A robot arm's cable harness, 12.6 mm thick, comes down through the hollow waist gear into the foot. Something must turn with the shoulder and carry it, so that it is not twisted or rubbed on the way. Heights are measured from the foot's sole.

- It runs inside a fixed acetal tube of 25 mm bore, which reaches from 41 to 126 mm. The screw heads under that tube come down to 39 mm.
- The shoulder holds it by the tip of one M6 screw, level, at 133 mm; the tip ends 10.5 mm from the axis.
- Below the tube the harness must be tied 20 mm from the axis, where it goes off into a flat spiral.
- It turns 160 degrees either way at up to 180 degrees a second, and bears only its own weight and the harness's drag.
- It must go in from below. 400 a year.

What is needed is a thin tube with a place to tie the harness at its foot. It is turned from 6061 bar, which runs dry in acetal and is still stiff with a wall of 1.9 mm.

The outside is 24.8 mm, which leaves 0.2 mm of play in the fixed tube. The bore is 21 mm, so the 12.6 mm bundle fills about 36% of it and can be drawn through. The bore flares to 25 mm at the bottom, where the harness bends out.

A disc 56 mm across and 3 mm thick surrounds the lower end, from 34 to 37 mm, so it passes 2 mm under the screw heads. Two 4 mm holes in it, 8 mm apart, take the cable tie at 20 mm radius. One 6.1 mm hole in the wall at 133 mm takes the screw's tip, which both hangs the spindle and turns it.

The part in CadQuery (millimetres):

```python
"""Waist spindle."""

import math
import cadquery as cq

LEAD_IN = 0.5
SPINDLE_D, SPINDLE_BORE, SPINDLE_Z, SPINDLE_DISC, SPINDLE_SCREW = 24.8, 21, (34, 141), 56, (6, 30, 133)  # the size, length and height of a screw threaded to its head
SPIRAL_ROOT, SPIRAL_HEADING = (20, -110), -40  # where the harness is tied under the spindle, and its turn off the radius there
TUBE_COLLAR = 3


def polar(r, angle, centre=(0, 0)):
    return centre[0] + r * math.cos(math.radians(angle)), centre[1] + r * math.sin(math.radians(angle))


def turned(profile):
    """Revolves (diameter, z) points about Z."""
    return cq.Workplane("XZ").polyline([(d / 2, z) for d, z in profile]).close().revolve(360, (0, 0, 0), (0, 1, 0))


spindle = turned([(SPINDLE_BORE, SPINDLE_Z[0] + 2), (SPINDLE_BORE + 4, SPINDLE_Z[0]), (SPINDLE_DISC, SPINDLE_Z[0]), (SPINDLE_DISC, SPINDLE_Z[0] + TUBE_COLLAR),
                  (SPINDLE_D, SPINDLE_Z[0] + TUBE_COLLAR), (SPINDLE_D, SPINDLE_Z[1]), (SPINDLE_BORE, SPINDLE_Z[1])])
spindle = spindle.faces(">Z").edges().chamfer(LEAD_IN)
spindle = spindle.edges(cq.selectors.RadiusNthSelector(-1)).chamfer(LEAD_IN)

tie_holes = (
    cq.Workplane("XY", origin=(*polar(*SPIRAL_ROOT), SPINDLE_Z[0]))
    .transformed(rotate=(0, 0, SPIRAL_ROOT[1] + SPIRAL_HEADING))
    .pushPoints([(0, 4), (0, -4)])
    .circle(4 / 2)
    .extrude(TUBE_COLLAR)
)
drive_hole = (
    cq.Workplane("YZ", origin=(0, 0, SPINDLE_SCREW[2]))
    .circle((SPINDLE_SCREW[0] + 0.1) / 2)
    .extrude(SPINDLE_D / 2 + 1)
)

result = spindle.cut(tie_holes).cut(drive_hole)
```
